A vibrating bowl feeds loose LEDs, 5 x 5.4 x 1.6 mm. Those that fall off its outer track land in a round pan and travel back. The pan needs a wall. Heights are from the pan's underside; angles run anticlockwise from the right, seen from above.

- **Pan:** a disc of 136.5 mm radius, 6 mm thick at its rim, in aluminium.
- **Outer track:** 118 mm outside radius. Its lip falls from 65 mm high at -45° to 24 mm near 170°.
- **Outlet:** a bar crosses the wall between 210° and 223°, its underside at 15 mm. It must not touch.
- **Air jet:** blows LEDs that lie wrongly off this bar, outward against the wall between 197° and 203°. They leave the bar 20.8 to 22.4 mm high, and must fall into the pan.
- **Return gate:** 18.7 mm high; it ends at the wall near 286°.
- **Feed rail:** stands separately; its nearest corner is 141 mm from the bowl's axis, at 223°.
- **Skirt:** a fixed skirt of 96 mm radius ends 6 mm below the pan. Shield this gap from the side.
- **Motion:** 0.1° each way at 100 Hz, for whole shifts.
- **LEDs:** they rub along the wall, and are sensitive to static.
- **Quantity:** 40 a year.

The wall shakes with the bowl, so it should be light and have no joint that can work loose. I cut a strip of 1.52 mm aluminium 5052 by laser, roll it to 276 mm outside diameter, weld its seam and weld it round the pan. It weighs about 0.27 kg. At the rim the swing gives (2π x 100)² x 0.138 x 0.00175 = 95 m/s², so the weld carries about 26 N each way.

- **Height:** 60 mm along the track. For its first 27° the track's lip stands up to 5 mm higher; LEDs falling there have an 18 mm wide gutter to drop into. Past the track's end the 60 mm height runs on to the outlet gap at 209°: LEDs from the air jet reach the wall between 197° and 203° with their tops at 22.4 mm, and could fly out over a wall of 22 mm, which is 0.4 mm too low. From the outlet gap's end at 224° to 312°, where there is no track, 22 mm tops the return gate by 3 mm.
- **Outlet gap:** 209° to 224°, down to 14.5 mm, which leaves 0.5 mm under the bar.
- **Apron:** the band hangs 28 mm below the pan and overlaps the skirt by 22 mm.
- **Surface:** hard anodised after welding, against wear by the LEDs. This layer insulates, so charging has to be tested.

CAD program (build123d, mm):

```python
"""Pan wall. A rolled band, high along the outer track and where the air jet blows."""

from build123d import *

ORIGIN = [Location()]


def pm(size, middle=0):
    return (middle - size, middle + size)


def on(frames, places):
    """The places, repeated in one frame or in several."""
    return [frame * place for frame in (frames if isinstance(frames, list) else [frames]) for place in places]


SHEET = 1.52
PAN_R = 138
PAN_FLOOR = 6
PAN_APRON = 28
PAN_LOW = 22
PAN_HIGH = 60
PAN_LOW_ARC = (212, 100)  # starts within the outlet gap, past the air jet
OUTLET_FOOT = 9
OUTLET_ARC = (209, 15)


def block(x, y, z, places=ORIGIN, mode=Mode.ADD):
    """A box at each place; each size is a width about the middle, or (from, to)."""
    spans = [sorted(s) if isinstance(s, tuple) else pm(s / 2) for s in (x, y, z)]
    with Locations(*on(places, [Pos(*(lo for lo, _ in spans))])):
        Box(*(hi - lo for lo, hi in spans), align=Align.MIN, mode=mode)


def notch(x, y, z, places=ORIGIN):
    block(x, y, z, places, Mode.SUBTRACT)


def revolved(*points, mode=Mode.ADD):
    """An outline of (radius, z), turned about z."""
    with BuildSketch(Plane.XZ, mode=Mode.PRIVATE) as outline:
        Polygon(*points, align=None)
    revolve(outline.sketch, Axis.Z, mode=mode)


def turned(start, *steps, bore=0, edge=0.4):
    """A stepped round along z from start; each step is (diameter, z of its end). Both ends are chamfered."""
    points, z = [], start
    for d, end in steps:
        points += [(d / 2, z), (d / 2, end)]
        z = end
    first, last = points[0][0], points[-1][0]
    if edge:
        points = [(first - edge, start), (first, start + edge), *points[1:-1], (last, z - edge), (last - edge, z)]
    revolved((bore / 2, start), *points, (bore / 2, z))


def sector(radii, heights, start, sweep, mode=Mode.ADD):
    with BuildSketch(Plane.XZ.rotated((0, 0, start)), mode=Mode.PRIVATE) as section:
        with Locations((radii[0], heights[0])):
            Rectangle(radii[1] - radii[0], heights[1] - heights[0], align=Align.MIN)
    revolve(section.sketch, Axis.Z, sweep, mode=mode)


with BuildPart() as wall:
    turned(-PAN_APRON, (2 * PAN_R, PAN_HIGH), bore=2 * (PAN_R - SHEET), edge=0)
    sector(pm(5, PAN_R), (PAN_LOW, PAN_HIGH), *PAN_LOW_ARC, Mode.SUBTRACT)
    notch(0.5, (0, PAN_R), (-PAN_APRON, PAN_HIGH))  # welded seam
    sector(pm(5, PAN_R), (PAN_FLOOR + OUTLET_FOOT - 0.5, PAN_HIGH), *OUTLET_ARC, Mode.SUBTRACT)

result = wall.part
```
